A mower's control box is a folded tray that needs a wall at its left end, 300 a year. Take the tray's lower front corner as datum. The tray's floor runs 170.5 mm back and its front wall 188.5 mm up. A lid lies on top: level for 76 mm, then falling straight to 132 mm high at the rear.

The wall carries a charging socket with a 24 mm body, centred 40 mm back and 143 mm up, with M4 screws 22 mm either side. An M8 earth bolt sits at 83 back, 129 up, and a spare M4 screw at 38 back, 116 up. A moving deck comes within 13 mm of the floor from below. The box stands in rain, and people pull on the charging plug.

This wall closes the tray's open side and ties its folds together, so it is welded on along the tray's edge. I match the tray's 2 mm DC01: equal thicknesses weld with little distortion, and 2 mm bears the tug of a charging plug.

The outline follows tray and lid. It is level at the top, then slopes down to 132 mm at the rear, so the lid rests along it. The lower rear corner has an 8 mm radius. At the front a short toe, 44 mm long where it leaves the floor line, reaches 9 mm below the floor and leaves 4 mm to the deck.

The laser cuts the outline and the holes together: 24.5 mm for the socket, 9 mm for the earth bolt and three of 4.5 mm for M4 screws. The piece stays flat.

The part in build123d (millimetres):

```python
"""Left box end. x runs back and y up, with the tray's lower front corner at (385, 256); z points out of the box."""

from build123d import *

LEFT, RIGHT = SIDES = (-1, 1)
SKIN = 1.5
CLEAR = {3: 3.4, 4: 4.5, 6: 6.6, 8: 9, 10: 11, 12: 13, 16: 16.5, 20: 20.5}  # bolt holes
TAIL_X = 385
BOX_Y, BOX_LOW, BOX_TOP, BOX_BROW, BOX_REAR, BOX_CHIN, BOX_T = 428, 256, 446, 461, 557, 389, 2
BOX_TOE, BOX_TOE_DROP = 44, 9
SOCKET_AT, SOCKET_SCREWS, SOCKET_D, EARTH_AT, SPARE_SCREW_AT = (425, 399), 44, 24, (468, 385), (423, 372)
X = Vector(1, 0, 0)
Y = Vector(0, 1, 0)


class Outline(BaseSketchObject):
    """A polygon of corners (u, v), or (u, v, radius) where rounded."""

    def __init__(self, *corners, mode=Mode.ADD):
        face = Face(Wire.make_polygon([Vector(*c[:2]) for c in corners]))
        for u, v, radius in (c for c in corners if len(c) == 3):
            face = face.fillet_2d(radius, [face.vertices().sort_by_distance((u, v, 0))[0]])
        super().__init__(face if face.normal_at().Z > 0 else -face, mode=mode)


def sides_of(panel):
    return list(zip(panel, [*panel[1:], panel[0]]))


def normal_of(panel):
    return sum((Vector(a).cross(Vector(b)) for a, b in sides_of(panel)), Vector()).normalized()


def seat(at, out, along=None):
    """A place on a face: Z points out of it."""
    return Plane(origin=at, x_dir=along, z_dir=out).location


class Facet(Plane):
    """A sloping face through three corners, its Z upward."""

    def __init__(self, a, b, c):
        normal = normal_of([a, b, c])
        super().__init__(origin=a, x_dir=Vector(b) - Vector(a), z_dir=normal if normal.Z > 0 else -normal)

    def over(self, x, y):
        n, o = self.z_dir, self.origin
        return (x, y, o.Z - (n.X * (x - o.X) + n.Y * (y - o.Y)) / n.Z)

    def uv(self, x, y):
        return tuple(self.to_local_coords(Vector(self.over(x, y))))[:2]


LID_SLOPE = Facet((BOX_BROW, 0, BOX_TOP), (BOX_REAR, 0, BOX_CHIN), (BOX_BROW, BOX_Y, BOX_TOP))
SOCKET, EARTH, SPARE_SCREW = [seat((x, -BOX_Y, z), -Y, X) for x, z in (SOCKET_AT, EARTH_AT, SPARE_SCREW_AT)]
SOCKET_SEATS = [SOCKET * Pos(k * SOCKET_SCREWS / 2, 0, 2) for k in SIDES]
TRAY_TOP, TRAY_REAR = BOX_TOP - SKIN, BOX_REAR - SKIN


def box_end(holes):
    under = LID_SLOPE.offset(-SKIN).origin
    fall = (BOX_TOP - BOX_CHIN) / (BOX_REAR - BOX_BROW)
    with BuildPart() as end:
        with BuildSketch():
            Outline((TAIL_X, BOX_LOW - BOX_TOE_DROP), (TAIL_X + BOX_TOE - BOX_TOE_DROP, BOX_LOW - BOX_TOE_DROP, 3), (TAIL_X + BOX_TOE, BOX_LOW, 10), (TRAY_REAR, BOX_LOW, 8),
                    (TRAY_REAR, under.Z - (TRAY_REAR - under.X) * fall, 2), (under.X + (under.Z - TRAY_TOP) / fall, TRAY_TOP, 2), (TAIL_X, TRAY_TOP))
            for at, d in holes:
                with Locations(at):
                    Circle(d / 2, mode=Mode.SUBTRACT)
        extrude(amount=BOX_T)
    return end.part


screws = [((s.position.X, s.position.Z), CLEAR[4]) for s in [*SOCKET_SEATS, SPARE_SCREW]]

result = box_end([(SOCKET_AT, SOCKET_D + 0.5), (EARTH_AT, CLEAR[8]), *screws])
```
